- Supports a rod's pivot pin in the rear cheek of a fork, and centres the rod's ball.
- Datum: the middle of the fork's slot. The slot is 14.5 mm wide; each cheek is 6.75 mm thick and bored 11 mm H7.
- The ball is 12 mm wide with an 8 mm bore, and must sit in the middle.
- An 8 mm ground pin comes from the front, through a bush that slides in the front cheek. Its ground shoulder ends 10.5 mm behind the datum, and an M6 thread follows. A nut at the rear clamps the stack, and that force mustn't bend the cheeks.
- The part stays in the fork when the pin is drawn.
- 280 N across the pin at most, half of it here, reversing.
- 720 a year.

The ball leaves 1.25 mm on each side of the slot, so a collar exactly that thick sets it in the middle. Behind the collar the bush fills the 6.75 mm cheek and stands 0.5 mm proud, 8.5 mm in all. The nut therefore lands on the bush, and the clamping force runs through bush and ball, not through the cheek.

It is pressed in from the slot until the 13 mm collar stops it. The outside is 11.03 mm for the press fit. A groove 0.9 mm wide and 0.2 mm deep beside the collar keeps the corner clear, so that the collar seats flat. The bore is reamed to 8.02 mm, since pressing closes it by up to 0.01 mm.

The pin's shoulder reaches 4.5 mm into the bush, and 4 mm of that bears between the chamfers. The pressure is low: 140 / (8 × 4) = 4.4 MPa. Free-turning 303 stainless is ample and needs no plating, which would upset the fits. Seat, collar and bore are cut in one chucking.

The model, in CadQuery:

```python
"""Fork bush. Origin on the face that meets the ball. It goes in through the slot; a mandrel through the front cheek presses it into the rear one, which lies on an anvil, up to its collar."""

import cadquery as cq

PIVOT_D = 8
PIVOT_LEAD = 0.3
BUSH_D, BUSH_L, BUSH_PRESS = 11, 8.5, 0.03  # one is pressed into the rear cheek of a fork, one slides in the front cheek
BUSH_COLLAR_D, BUSH_RELIEF = 13, (0.9, 0.2)  # of the pressed one; width and depth of the groove beside its collar
BUSH_BORE = PIVOT_D + 0.02  # F7; it closes by up to 0.01 when pressed
BALL_W = 12
SLOT_W = 14.5  # of a fork
BUSH_COLLAR_T = (SLOT_W - BALL_W) / 2  # sets the ball in the middle of the fork

inner, outer, collar, (wide, deep) = BUSH_BORE / 2, (BUSH_D + BUSH_PRESS) / 2, BUSH_COLLAR_D / 2, BUSH_RELIEF
bush = (
    cq.Workplane("XZ")
    .polyline([
        (inner + PIVOT_LEAD, 0),
        (collar, 0),
        (collar, BUSH_COLLAR_T),
        (outer - deep, BUSH_COLLAR_T),
        (outer - deep, BUSH_COLLAR_T + wide),
        (outer, BUSH_COLLAR_T + wide),
        (outer, BUSH_L - 2 * PIVOT_LEAD),
        (outer - PIVOT_LEAD, BUSH_L),
        (inner + PIVOT_LEAD, BUSH_L),
        (inner, BUSH_L - PIVOT_LEAD),
        (inner, PIVOT_LEAD),
    ])
    .close()
    .revolve(360, (0, 0, 0), (0, 1, 0))
)

result = bush
```
